In each pole of a 12 kV breaker, current has to turn from an upright stem into a level contact arm. I need the block that joins them, 1500 a year. It will be cast into epoxy, with only the arm's face left bare.

Take the stem's axis and its shoulder as datum. The stem comes from below: a 30 mm shoulder, and above it an M12 thread 18 long. The arm's axis is 20 above the shoulder. The arm is 40 in diameter, its face sits 70 from the stem's axis, and its M12 screw reaches 25 past that face. Keep within 30 behind the stem's axis, and within 45 wide and high.

It carries 630 A, and 25 kA for 4 s.

Both joints meet at a right angle, which a plain length of square bar does without any forming. I saw 40 × 40 copper to 94 mm, face it, round its long and rear edges and tap two M12 holes. At 40 mm the end face matches the arm's diameter.

The thread for the arm is 28 deep and the one for the stem 22, so both screws tighten on their shoulders before they bottom. The two holes end 32 mm apart.

The bar keeps 1600 − 12 × 25.5 ≈ 1290 mm² across the stem's hole. The current is densest where it enters, on the ring under the stem's shoulder: π/4 × (30² − 12²) ≈ 590 mm². That is 1.1 A/mm² at 630 A, and 25 kA for 4 s warms the copper there by about 45 K even if no heat flows off, which it stands. The long edges and the four edges of the rear end are rounded by 3 mm: all of them lie in the resin, and left square they could crack it and would concentrate the field. Silver plating keeps both bolted joints low in resistance.

CAD program (CadQuery, mm):

```python
"""Upper terminal.

The stem's axis is x = y = 0, and the arm lies toward +y. Heights count from the floor under the switchgear,
so the stem's shoulder is at z = 1375.
"""

import cadquery as cq

PITCH = {4: 0.7, 5: 0.8, 6: 1, 8: 1.25, 10: 1.5, 12: 1.75}
CORE = {5: 4.2, 6: 5, 8: 6.8, 10: 8.5, 12: 10.2}
ARM_PITCH = 275
LOWER_Z = 1120
UPPER_Z = LOWER_Z + ARM_PITCH
POLE_FACE = 70
TERMINAL = 40  # square copper
ARM_THREAD = 28
STEM_THREAD = 22


def tapped(face, depth, d):
    """A blind thread of this depth, with two pitches of core hole under it."""
    thread = face.circle(d / 2).extrude(depth)
    core = face.circle(CORE[d] / 2).extrude(depth + 2 * PITCH[d])
    return thread.union(core)


def upper_terminal_blank():
    return (
        cq.Workplane("XZ", origin=(0, POLE_FACE, UPPER_Z))
        .rect(TERMINAL, TERMINAL)
        .extrude(POLE_FACE + 24)
        .edges("|Y or <Y")  # the long edges and the rear end's, which lie in the resin
        .fillet(3)
    )


under = UPPER_Z - TERMINAL / 2
arm_face = cq.Workplane("XZ", origin=(0, POLE_FACE, UPPER_Z))
stem_face = cq.Workplane("XY", origin=(0, 0, under))

result = (
    upper_terminal_blank()
    .cut(tapped(arm_face, ARM_THREAD, 12))
    .cut(tapped(stem_face, STEM_THREAD, 12))
)
```
